- 20,000 a year, for a clamp that closes vacuum flange joints. This part hooks behind one flange and is drawn by an M10 nut through a guide body, which must keep it from turning.
- Datum: the bolt axis and the floor of the flange groove; heights run toward the nut, joint closed.
- Groove: 2 mm deep, 5 wide, starting 2.5 inside the rim. The rim, 95 to 290 mm in diameter, is 7.73 to 7.93 from the axis.
- Guide channel: 12.4 wide, round floor 6.8 behind the axis, from height −5.9 to 22.9.
- Guide hole: 10.2 diameter, up to 34.4, with a mouth of 11.4 at 22.9 that narrows at 30° to the axis.
- Washer 1.6 and nut 8 thick sit on top, from 34.4.
- Travel: the guide moves 6.9 nearer when empty, and at least 9 farther with the nut fully engaged.
- Loads: 7 kN in the groove, 12.6 off the axis; 8 kN at the nut.
- Cleanroom air, 150 °C bake.

Hook, shank and stud are one investment casting in 304, which needs no coating in the cleanroom. The stud is cast plain, then turned and threaded; a centre hole in the tip supports it.

An M10 thread carries 8,000 / 58 = 138 MPa in tension. Bending adds to that in the plain stud, which yields locally on first tightening.

The hook keeps the shank's width of 12 mm. At 8.5 mm thick it sees 7,000 × 3.9 / 144.5 = 189 MPa where its R1.2 root fillet ends.

Flat sides stop the shank turning, with 0.4 mm of play. Its back runs 0.05 mm off the channel floor and takes the spreading load there. The other end of that load falls on the stud in the hole, so the first 12.5 mm is left unthreaded.

At 70 mm long, the bolt keeps the nut fully engaged 14 mm beyond the closed position. The 30.5 mm thread also lets the nut follow to the empty stop.

The model, in FreeCAD:

```python
"""Hook bolt. It runs along y toward the nut, from the hook's end face; the groove floor is at y = 11. The hook points to +x."""

from math import cos, radians, sin, sqrt, tan
import FreeCAD as App
import Part
from FreeCAD import Vector

THREAD_D = 10
ROOT_R = 0.8  # cast inside corners
LIP_X, CLAW_X = 10.5, 14.8  # from the axis to the inside and outside of the lips
LIP_H, LIP_R, CLAW_R = 2.5, 0.7, 5
GROOVE_R = 45  # the lips' insides follow the groove's outer wall on the smallest flange
RIM_X = 7.5  # from the axis to the pads that stop against the flanges' rims
FLOOR_X = 6.8  # behind the axis
MOUTH_ANGLE = 30
BOLT_L, BOLT_EDGE_R = 70, 0.4
SHANK_L, SHANK_W, SHANK_X = 27, 12, 6.7
HOOK_T, HOOK_ROOT_R = 8.5, 1.2  # a larger fillet than the other roots, so that the hook bears the rated force
PAD_L, RAMP_L, RAMP_R = 2.5, 2.5, 3
NOSE_L, NOSE_R = 3, 5
BACK_X = FLOOR_X - 0.05  # the back lies on the channel's floor while the nut sits square
HEEL_L, HEEL_RISE = 4.5, 3  # the back lifts off the floor toward the end
EASE_L, EASE_RISE = 11, 0.9  # and toward the shoulder, so that it cannot bind near the hole
TIP_CHAMFER = 1
BLEND_D, BLEND_R = 11.1, 3  # the stud flares into the shoulder at the mouth's angle
BLEND_L = (BLEND_D - THREAD_D) / 2 / tan(radians(MOUTH_ANGLE))
CENTRE_D, CENTRE_ANGLE = 3, 60  # centre hole in the tip
CENTRE_DEPTH = CENTRE_D / 2 / tan(radians(CENTRE_ANGLE / 2))


def nearest_edge(shape, x, y):
    """The edge nearest to a point in the plane of symmetry."""
    point = Part.Vertex(x, y, 0)
    return min(shape.Edges, key=lambda edge: edge.distToShape(point)[0])


def round_backed(width, back, front):
    """A section from x = -back, where it is half round, to x = front."""
    x, z = width / 2 - back, width / 2
    arc = Part.Arc(Vector(x, 0, z), Vector(-back, 0, 0), Vector(x, 0, -z)).toShape()
    rest = Part.makePolygon([Vector(x, 0, -z), Vector(front, 0, -z), Vector(front, 0, z), Vector(x, 0, z)])
    return Part.Face(Part.Wire([arc] + rest.Edges))


def lip_plan(width):
    """A lip as the groove's floor sees it."""
    z = width / 2
    x = LIP_X + GROOVE_R - sqrt(GROOVE_R**2 - z**2)
    arc = Part.Arc(Vector(x, 0, z), Vector(LIP_X, 0, 0), Vector(x, 0, -z)).toShape()
    rest = Part.makePolygon([Vector(x, 0, -z), Vector(CLAW_X, 0, -z), Vector(CLAW_X, 0, z), Vector(x, 0, z)])
    return Part.Face(Part.Wire([arc] + rest.Edges))


def hook_shank():
    """The part of the bolt that stays as cast."""
    back = -SHANK_W
    root = (RIM_X, HOOK_T)
    ramp = [(RIM_X, HOOK_T + PAD_L), (SHANK_X, HOOK_T + PAD_L + RAMP_L)]
    nose = (SHANK_X, SHANK_L - NOSE_L)

    # flat sides; a round back that rises at both ends
    section = round_backed(SHANK_W, BACK_X, CLAW_X + 1)
    heel = section.translated(Vector(0, HEEL_L, 0))
    ease = section.translated(Vector(0, SHANK_L - EASE_L, 0))
    bar = heel.extrude(Vector(0, SHANK_L - EASE_L - HEEL_L, 0)).multiFuse([
        heel.extrude(Vector(HEEL_RISE, -HEEL_L, 0)),
        ease.extrude(Vector(EASE_RISE, EASE_L, 0)),
    ]).removeSplitter()

    side = [(back, 0), (CLAW_X, 0), (CLAW_X, HOOK_T), root, *ramp, nose,
            (BACK_X - EASE_RISE, SHANK_L), (back, SHANK_L), (back, 0)]
    half = SHANK_W / 2 + 1
    shank = Part.Face(Part.makePolygon([Vector(x, y, -half) for x, y in side])).extrude(Vector(0, 0, 2 * half))
    shank = shank.makeFillet(CLAW_R, [nearest_edge(shank, CLAW_X, 0)])
    shank = shank.makeFillet(HOOK_ROOT_R, [nearest_edge(shank, *root)])
    shank = shank.makeFillet(RAMP_R, [nearest_edge(shank, *corner) for corner in ramp])
    shank = shank.makeFillet(NOSE_R, [nearest_edge(shank, *nose)])

    lip = lip_plan(SHANK_W + 2).translated(Vector(0, HOOK_T, 0)).extrude(Vector(0, LIP_H, 0))
    shank = shank.fuse(lip).removeSplitter()
    shank = shank.makeFillet(ROOT_R, [nearest_edge(shank, LIP_X, HOOK_T)])
    shank = shank.makeFillet(LIP_R, [nearest_edge(shank, CLAW_X, HOOK_T + LIP_H)])
    shank = shank.common(bar)

    # the flat sides' outlines, but for the round back and the shoulder
    back_end = SHANK_W / 2 - BACK_X + HEEL_RISE
    sharp = [
        edge for edge in shank.Edges
        if abs(abs(edge.CenterOfMass.z) - SHANK_W / 2) < 1e-3
        and edge.CenterOfMass.x > back_end
        and edge.CenterOfMass.y < SHANK_L - 1e-3
    ]
    # the heel's two ends and the lip's inner edge
    sharp += [
        nearest_edge(shank, HEEL_RISE - BACK_X, 0),
        nearest_edge(shank, -BACK_X, HEEL_L),
        nearest_edge(shank, LIP_X, HOOK_T + LIP_H),
    ]
    return shank.makeFillet(BOLT_EDGE_R, sharp)


# M10 x 1.5, 6g
blend, tip = Vector(THREAD_D / 2, SHANK_L + BLEND_L, 0), Vector(THREAD_D / 2, BOLT_L, 0)
angle = radians(MOUTH_ANGLE)
tangent_l = BLEND_R * tan(angle / 2)
blend_start = blend + Vector(sin(angle), -cos(angle), 0) * tangent_l
blend_end = blend + Vector(0, tangent_l, 0)
blend_mid = blend_end + Vector(1 - cos(angle / 2), -sin(angle / 2), 0) * BLEND_R
blend_arc = Part.Arc(blend_start, blend_mid, blend_end).toShape()
outline = Part.makePolygon([
    blend_end,
    tip - Vector(0, TIP_CHAMFER, 0),
    tip - Vector(TIP_CHAMFER, 0, 0),
    Vector(CENTRE_D / 2, BOLT_L, 0),
    Vector(0, BOLT_L - CENTRE_DEPTH, 0),
    Vector(0, SHANK_L, 0),
    Vector(BLEND_D / 2, SHANK_L, 0),
    blend_start,
])
stud = Part.Face(Part.Wire([blend_arc] + outline.Edges)).revolve(Vector(0, 0, 0), Vector(0, 1, 0), 360)

result = hook_shank().fuse(stud).removeSplitter()
Part.show(result)
```
